A servo motor turns a robot's forearm through one pair of spur gears and a reducer. This is the motor's gear.

- Datum: the motor's flange face, with distances along its shaft in mm.
- Shaft: 24 diameter, shoulder at 12, end at 55, key 8 × 7 × 32, and an M10 thread in the end.
- Mating wheel: 56 teeth, module 2.5, 20° pressure angle, hardened, its face from 64 to 80. Its axis is 95 away.
- Another wheel on that same axis, 125 across, turns between 44 and 60.
- The housing wall begins at 84, with a pocket for a screw head and washer.
- Peak torque 28.7 N m, in both directions, at about 3,000 rpm, in grease.
- Make 1,200 a year.

Centres of 95 mm at module 2.5 make 76 teeth in all, which leaves 20 for this gear and a ratio of 2.8. Its teeth are 18 mm wide, 1 mm more than the wheel at each side.

The wheel lies beyond the end of the shaft, so the gear becomes a 69 mm sleeve. It starts at the shaft's shoulder and carries its teeth at the far end. A screw and washer on that end pull it against the shoulder. The hub is 41.8 mm across and passes the neighbouring wheel with more than 11 mm to spare.

The keyway is broached right through. Over it, 6.6 mm of steel remain below the tooth roots.

Peak tooth force is 28.7 / 0.025 = 1,150 N, or about 90 MPa in bending on the shared 16 mm. Constant reversing calls for hard flanks, so I turn, broach and hob 16MnCr5, case-harden it, and grind the bore afterwards.

The part in build123d (millimetres):

```python
"""R pinion."""

import math
from collections import namedtuple
from functools import cache
from build123d import *

DRAFT = 2
BACKLASH = 0.05
Gear = namedtuple("Gear", "module teeth z0 z1 angle backlash", defaults=(20, BACKLASH))
Key = namedtuple("Key", "width height length sunk")  # DIN 6885 A
Ring = namedtuple("Ring", "bore cord")  # O-ring


def polar(radius, angle):
    return radius * math.cos(math.radians(angle)), radius * math.sin(math.radians(angle))


def outline(points, plane=Plane.XY):
    """A sketch through corners (u, v) or (u, v, radius)."""
    with BuildSketch(plane) as sketch:
        Polygon(*[point[:2] for point in points], align=None)
        for point in points:
            if len(point) > 2 and point[2]:
                fillet(sketch.vertices().sort_by_distance((*point[:2], 0))[0], point[2])
    return sketch.sketch


def turned(profile, plane=Plane.XY, mode=Mode.ADD, arc=360):
    """Revolves corners (radius, height) or (radius, height, fillet) about the plane's normal."""
    section = outline(profile, Plane(plane.origin, plane.x_dir, plane.x_dir.cross(plane.z_dir)))
    revolve(section, Axis(plane.origin, plane.z_dir), arc, mode=mode)


def raised(sketch, height, taper=DRAFT, mode=Mode.ADD):
    """Extrudes a sketch along its normal, with draft."""
    extrude(sketch, height, taper=taper, mode=mode)


def tooth(gear, backlash, grow=0):
    """Root, start, middle and tip points of one flank of an involute tooth that lies on +X."""
    m, angle = gear.module, math.radians(gear.angle)
    pitch = m * gear.teeth / 2
    base, root, tip = pitch * math.cos(angle), pitch - 1.25 * m + grow, pitch + m + grow
    involute = lambda t: math.tan(t) - t
    half = lambda r: (math.pi * m / 2 - backlash) / 2 / pitch + involute(angle) - involute(math.acos(min(base / r, 1)))
    start = max(base, root)
    return [(r, math.degrees(half(r))) for r in (root, start, (start + tip) / 2, tip)]


def toothed(gear):
    """The section of a spur gear or an involute spline."""
    root, start, middle, tip = tooth(gear, gear.backlash)
    step = 360 / gear.teeth
    at = lambda point, side, turn=0: (*polar(point[0], turn * step + side * point[1]), gear.z0)
    with BuildLine() as one:
        for side in (-1, 1):
            ThreePointArc(at(start, side), at(middle, side), at(tip, side))
            if start != root:
                Line(at(root, side), at(start, side))
        ThreePointArc(at(tip, -1), at(tip, 0), at(tip, 1))
        ThreePointArc(at(root, 1), at(root, 0, 0.5), at(root, -1, 1))
    return Face(Wire([edge.rotate(Axis.Z, k * step) for k in range(gear.teeth) for edge in one.edges()]))


def tip_radius(gear):
    return gear.module * (gear.teeth / 2 + 1)


def root_radius(gear):
    return gear.module * (gear.teeth / 2 - 1.25)


def cut_teeth(gear):
    """Takes the gaps out of a blank that is turned to the tip circle."""
    rim = Wire.make_circle(tip_radius(gear) + 1, Plane.XY.offset(gear.z0))
    extrude(Face(rim, [toothed(gear).outer_wire()]), gear.z1 - gear.z0, dir=(0, 0, 1), mode=Mode.SUBTRACT)


def keyway_top(key, bore):
    return bore / 2 + key.height - key.sunk + 0.3


def cut_keyway(key, bore, z0, z1):
    half = key.width / 2 + 0.01
    raised(outline([(0, -half), (keyway_top(key, bore), -half), (keyway_top(key, bore), half), (0, half)], Plane.XY.offset(z0)), z1 - z0, 0, Mode.SUBTRACT)


Motor = namedtuple("Motor", "side pilot screw circle flange shaft reach shoulder key tap stator brake length ring plug aside")
SMALL_MOTOR = Motor(130, 110, 8, 145, 12, 24, 55, 12, Key(8, 7, 32, 4), 10, 126, 150, 182, Ring(114, 3), 26, -18)


def pinion_profile(gear, motor, length):
    """Z runs from the end that the washer bears on, toward the motor."""
    r, tip, hub = motor.shaft / 2 + 0.01, tip_radius(gear), min(root_radius(gear) - 1, motor.shaft / 2 + 9)
    front = [(hub - 0.5, 0), (hub, 0.5), (hub, gear.z0)] if gear.z0 else []
    back = [(hub, gear.z1), (hub, length - 0.5), (hub - 0.5, length)] if length > gear.z1 else []
    return [(r + 0.5, 0), *front, (tip, gear.z0), (tip, gear.z1), *back, (r + 0.5, length), (r, length - 0.5), (r, 0.5)]


@cache
def make_pinion(gear, motor, length):
    with BuildPart() as pinion:
        turned(pinion_profile(gear, motor, length))
        cut_teeth(gear)
        cut_keyway(motor.key, motor.shaft, 0, length)
    return pinion.part


PLATE_BACK = 10
WRIST_MODULE, WRIST_CENTRES = 2.5, 95
T_WHEEL, B_WHEEL, R_WHEEL = Gear(WRIST_MODULE, 42, 34, 50), Gear(WRIST_MODULE, 48, 54, 70), Gear(WRIST_MODULE, 56, 74, 90)
WRIST_WHEELS = {"R": R_WHEEL, "B": B_WHEEL, "T": T_WHEEL}
PINION_BACK = PLATE_BACK + SMALL_MOTOR.shoulder


def pinion_end(axis):
    return max(WRIST_WHEELS[axis].z1 + 1, PLATE_BACK + SMALL_MOTOR.reach + 1)


def wrist_pinion(axis):
    """The gear, motor and length of that axis's pinion."""
    wheel, end = WRIST_WHEELS[axis], pinion_end(axis)
    return Gear(WRIST_MODULE, round(2 * WRIST_CENTRES / WRIST_MODULE) - wheel.teeth, end - wheel.z1 - 1, end - wheel.z0 + 1), SMALL_MOTOR, end - PINION_BACK


result = make_pinion(*wrist_pinion('R'))
```
